The rear lid of a sheet-steel control box has folded sides, but its top and bottom edges are raw and flexible. Add a strip along each of them, on the outside, that stiffens the edge and hides the gap to the box.

Measure inward from the box's outer face, at the middle of its 293 mm width. The box wall takes the first 1.5 mm, then comes a 1.8 mm gap, and the lid starts at 3.3 mm. Lid and wall edge are flush, so the strip lies flat on both. The lid is 289 mm wide. Up one side runs an upright strip whose end is cut at 45° from a point 146.5 mm off the middle and 1.5 mm inward; leave a gap to it for paint.

People lift the lid off by its edges. It is painted after welding. Two per machine, 240 a year.

The strip is 18 mm wide. 3.3 mm of that covers the wall's edge and the gap, and 14.7 mm lies on the lid, enough for a row of spot welds. Lid and strip together double the thickness along the raw edge.

It is laser-cut from 1.52 mm DC01, which spot-welds and paints well. It needs no bend.

Measured to its unrounded points, the outer edge is 290 mm long, and both ends are cut at 45°. That leaves about 2 mm between the mitres at the upright strip, so paint can get in and the corner does not bind. With both ends alike, the same piece serves top and bottom.

Hands take hold here, so the rims of both faces are brushed to a 0.3 mm radius before welding. Paint also holds better on a rounded edge. Brushing alone would leave two sharp 45° points at the ends of the outer edge, which stand 3.3 mm past the lid's edge and can cut a hand that lifts it. Both points therefore have a 1 mm radius in the laser-cut outline. This shortens the strip to 287 mm overall, but the rounding lies over the wall's edge, so the gap stays covered. The upright strip's points need the same 1 mm radius, which is asked of its designer.

CAD program (CadQuery, mm):

```python
"""Short border."""

import cadquery as cq

SHEET = 1.52
BRUSHED_R = 0.3  # on the cut edges of large sheet that a hand meets
BOX_X = (175, 468)
BORDER_W = 18
POINT_R = 1  # on the 45 degree points, which stand past the lid's edge
BOX_W = BOX_X[1] - BOX_X[0]


def border(length):
    """A mitred strip that stiffens the lid and covers the box's edge."""
    half = length / 2 - 1.5
    return (
        cq.Workplane("XZ")
        .polyline([(-half, 0), (half, 0), (half - BORDER_W, -BORDER_W), (BORDER_W - half, -BORDER_W)])
        .close()
        .extrude(SHEET)
        .edges("|Y and >Z")
        .fillet(POINT_R)
    )


result = border(BOX_W).faces("|Y").edges().fillet(BRUSHED_R)
```
